The gripping end of a robot thumb, 50 a year, bends through 80° about an x axis at the origin and presses objects with a rubber pad near (6, -6, 62) mm, where z runs to the tip and -y is the gripping side. A servo's round horn, 11 mm across, lies between x = -16.4 and -14.4 with M2 threads at z = ±3.75 and drives the link with up to 0.3 N m; on the other side a hinge plate offers a tab from x = 8 to 13, y = -4.7 to 3.2, ending at z = 22.5, with an M2 thread at y = -0.7, z = 19. The fixed link's end is round with a radius of 12.5 mm and has its flat at x = -13.6, and a separate cover closes the back as far as about z = 41.

The link has to take torque on one side, ride on a hinge on the other and taper to a fingertip. Sintered PA12 does this in one piece, laid down so that the layers run along the thumb.

A 4.2 mm cheek stands 0.6 mm off the fixed link. The horn sits 2.2 mm deep in a U-shaped slot, open toward the wrist, so the link slides on lengthwise. Two screws 7.5 mm apart carry 300 / 7.5 = 40 N each. A strap 9 mm deep and 3.9 mm thick joins cheek and body; 300 / (3.9 × 9² / 6) gives about 6 MPa.

The body starts at z = 15, clear of the fixed link's round end. A socket takes the hinge tab with 0.3 mm of play, and its screw is reached from the horn's side.

A hollow behind the pad takes out weight. The pad has a recess 1 mm deep, and the tip ends in a small flat at 67.5 mm.

The model, in CadQuery:

```python
"""Thumb outer link."""

import math
import cadquery as cq

PLAY = 0.3                              # between printed pieces that move
PAD_SUNK, PAD_GAP = 1, 0.6
M2_CLEAR = 2.4
M2_HEAD = 4.4
GRIP = 3
TIP_ROWS = ((10, -18, 16, -13, 11, 3.5, 3.5, 0), (20, -16, 15, -13.3, 8.3, 3.5, 3.5, 0), (34, -10.5, 14, -12.8, 5.2, 3, 3.2, -2),
            (48, -2.3, 13.5, -9.3, 2.8, 3, 2.4, -2.5), (69, 5.9, 14, -5, 0.8, 2.5, 2.2, -2))
TIP_DOME, TIP_START, TIP_END = 3, 15, 67.5
TIP_PAD, TIP_PAD_TURN = [(-5.5, 16.5, 3), (12.5, 16.5, 3), (12.8, 33), (12, 47), (11, 65.5, 1.5), (6.2, 65.5, 1), (1.8, 48), (-2, 33)], -35
TIP_ROOM = [(-9.5, 25, 2), (10.5, 25, 2), (9, 38, 2), (-3.5, 38, 2)]
TIP_SEAM = [(20, 12, 0), (3.5, 12, 0), (3.5, 26), (2, 38), (6.5, 45), (20, 45, 0)]
CHEEK = (-18.4, -14.2)                  # the horn's cheek
DISC_R = 12
HORN_D, HORN, HORN_HOLES = 11, (-16.4, -14.4), 7.5
NECK_TAB, NECK_SCREW = ((8, 13), (-4.7, 3.2), (DISC_R + 0.9, 22.5)), (-0.7, 19)


def section(z, x0, x1, y0, y1, n, mid):
    """The outline at height z, widest at y = mid. n (back, front): 2 an ellipse, 3 full, 6 nearly square."""
    x, half, edges = (x0 + x1) / 2, (x1 - x0) / 2, []
    for deep, power in zip((y1 - mid, y0 - mid), n):
        turns = [k * math.pi / 200 for k in range(201)]
        rise = [math.sin(t) ** (2 / power) if 0 < k < 200 else 0 for k, t in enumerate(turns)]
        fine = [cq.Vector(x + half * math.copysign(abs(math.cos(t)) ** (2 / power), math.cos(t)), mid + deep * r, z) for t, r in zip(turns, rise)]
        run = [0]
        for a, b in zip(fine, fine[1:]):
            run.append(run[-1] + (b - a).Length)
        points = []
        for k in range(1, 12):
            s = run[-1] * k / 12
            i = next(j for j in range(200) if run[j + 1] > s)
            points.append(fine[i] + (fine[i + 1] - fine[i]) * ((s - run[i]) / (run[i + 1] - run[i])))
        ways = [cq.Vector(0, math.copysign(run[-1] / 12, way * deep), 0) for way in (1, -1)]
        edges.append(cq.Edge.makeSpline([fine[0], *points, fine[-1]], tangents=ways, parameters=list(range(13)), scale=False))
    return cq.Wire.assembleEdges(edges)


def dome(row, depth):
    """Rows that close an end over depth."""
    z, x0, x1, y0, y1, back, front, mid = row
    x = (x0 + x1) / 2
    return [(z + depth * (1 - math.sqrt(1 - f * f)), x + (x0 - x) * f, x + (x1 - x) * f, mid + (y0 - mid) * f, mid + (y1 - mid) * f, back, front, mid)
            for f in (0.12, 0.2, 0.3, 0.4, 0.5, 0.6, 0.7, 0.8, 0.87, 0.93, 0.97, 1)]


def even(rows, count):
    """Rows at even steps, on curves that pass through the given ones and never overshoot them."""
    steps = [math.hypot(b[0] - a[0], max(abs(v - u) for u, v in zip(a[1:5], b[1:5]))) for a, b in zip(rows, rows[1:])]
    rates = [[(v - u) / h for u, v in zip(a, b)] for a, b, h in zip(rows, rows[1:], steps)]
    slopes = [rates[0], *([2 * p * q / (p + q) if p * q > 0 else 0 for p, q in zip(a, b)] for a, b in zip(rates, rates[1:])), rates[-1]]
    for i in range(count):
        s, k = i * sum(steps) / (count - 1), 0
        while k < len(steps) - 1 and s > steps[k]:
            s, k = s - steps[k], k + 1
        t, h = s / steps[k], steps[k]
        r = [(1 + 2 * t) * (1 - t) ** 2 * a + t * (1 - t) ** 2 * h * p + t * t * (3 - 2 * t) * b + t * t * (t - 1) * h * q
             for a, b, p, q in zip(rows[k], rows[k + 1], slopes[k], slopes[k + 1])]
        yield (*r[:5], (r[5], r[6]), r[7])


def body(rows, tip):
    """A smooth solid along Z through rows (z, x0, x1, y0, y1, n back, n front, mid), its top domed over tip."""
    rows = [*rows[:-1], *dome(rows[-1], -tip)[::-1]]
    return cq.Workplane(obj=cq.Solid.makeLoft([section(*r) for r in even(rows, 26)]))


def outline(sketch, corners):
    """A closed wire through corners (u, v, radius); a corner with no radius is rounded as far as its sides allow."""
    points, count, arcs = [cq.Vector(c[0], c[1]) for c in corners], len(corners), []
    sides = [(points[k - 1] - at, points[(k + 1) % count] - at) for k, at in enumerate(points)]
    halves = [back.getAngle(on) / 2 for back, on in sides]
    wanted = [(c[2] / math.tan(h) if len(c) > 2 else 1000) * (h < 1.56) for c, h in zip(corners, halves)]
    for k, (at, (back, on), half) in enumerate(zip(points, sides, halves)):
        reach = min(wanted[k], *(side.Length - min(wanted[j % count], side.Length / 2) for side, j in ((back, k - 1), (on, k + 1))))
        back, on = back.normalized(), on.normalized()
        middle = at + (back + on).normalized() * (reach * (1 - math.sin(half)) / math.cos(half)) if reach else None
        arcs.append((at + back * reach, middle, at + on * reach))
    sketch = sketch.moveTo(arcs[0][0].x, arcs[0][0].y)
    for (_, middle, end), (following, _, _) in zip(arcs, arcs[1:] + arcs[:1]):
        if middle is not None:
            end = following if (following - end).Length < 0.05 else end
            sketch = sketch.threePointArc(middle, end)
        if (following - end).Length > 1e-6:
            sketch = sketch.lineTo(following.x, following.y)
    return sketch.close()


def grown(corners, by):
    """The corners of an outline that lies so much further out."""
    points, out = [cq.Vector(c[0], c[1]) for c in corners], []
    way = math.copysign(1, sum(a.cross(b).z for a, b in zip(points, points[1:] + points[:1])))
    for k, corner in enumerate(corners):
        a, b = (points[k] - points[k - 1]).normalized(), (points[(k + 1) % len(points)] - points[k]).normalized()
        at = points[k] + (a + b).cross(cq.Vector(0, 0, way)) * (by / (1 + a.dot(b)))
        out.append((at.x, at.y, *(r and max(r + by * math.copysign(1, a.cross(b).z * way), 0.2) for r in corner[2:])))
    return out


def side_profile(corners, x0, x1):
    """A (y, z) outline extruded from x0 to x1."""
    return outline(cq.Workplane("YZ", origin=(x0, 0, 0)), corners).extrude(x1 - x0)


def front_profile(corners, y0, y1):
    """An (x, z) outline extruded from y0 to y1."""
    return outline(cq.Workplane("XZ", origin=(0, y0, 0)), corners).extrude(y0 - y1)


(x0, x1), (y0, _), (_, z1) = NECK_TAB

# takes the servo's horn in a slot
arm = (
    cq.Workplane("XZ", origin=(0, -6, 0))
    .polyline([(CHEEK[0] + 0.3, 0), (CHEEK[1], 0), (CHEEK[1], TIP_START + 0.5), (-12, TIP_START + 0.5), (-12, 23), (-14, 23), (CHEEK[0] + 0.3, 14)])
    .close()
    .extrude(-9)
    .edges("|Y").edges("<X").edges(">Z").fillet(8)
)
horn_r = HORN_D / 2 + PLAY / 2
horn_slot = (
    cq.Workplane("YZ", origin=(HORN[0], 0, 0))
    .moveTo(-horn_r, -15)
    .lineTo(horn_r, -15)
    .lineTo(horn_r, 0)
    .threePointArc((0, horn_r), (-horn_r, 0))
    .close()
    .extrude(-10 - HORN[0])
)
horn_screws = (
    cq.Workplane("YZ", origin=(CHEEK[0], 0, 0))
    .rarray(1, HORN_HOLES, 1, 2)
    .circle(M2_CLEAR / 2)
    .extrude(CHEEK[1] - CHEEK[0])
)
cheek = (
    cq.Workplane("YZ", origin=(CHEEK[0], 0, 0))
    .circle(DISC_R)
    .extrude(CHEEK[1] - CHEEK[0])
    .faces("<X").edges().fillet(2.5)
    .union(arm)
    .cut(horn_slot)
    .cut(horn_screws)
)

skin = body(TIP_ROWS, TIP_DOME)
turn = math.radians(TIP_PAD_TURN)
inward = cq.Vector(-math.sin(turn), math.cos(turn), 0)
pad_recess = (
    front_profile(grown(TIP_PAD, PAD_GAP), -30, 0)
    .translate((0, 3.5, 0))
    .rotate((0, 0, 0), (0, 0, 1), TIP_PAD_TURN)
    .cut(skin.translate(inward * PAD_SUNK))
)
tip = (
    skin
    .cut(pad_recess)
    .intersect(cq.Workplane("XY", origin=(0, 0, TIP_START)).box(60, 40, TIP_END - TIP_START, centered=(True, True, False)))
    .cut(side_profile(TIP_SEAM, -20, 20))
    .union(cheek)
)

# Hollow, and the socket of the joint plate's neck with its screw
socket = (
    cq.Workplane("XY", origin=(x0, y0 - PLAY, 0))
    .box(x1 + PLAY - x0, 20 - (y0 - PLAY), z1 + PLAY, centered=False)
)
seat = cq.Workplane("YZ", origin=(x0 - GRIP, *NECK_SCREW))
tip = (
    tip
    .cut(front_profile(TIP_ROOM, -7, 20))
    .cut(socket)
    .cut(seat.circle(M2_HEAD / 2).extrude(-24))
    .cut(seat.circle(M2_CLEAR / 2).extrude(GRIP + 0.1))
)

result = tip
```
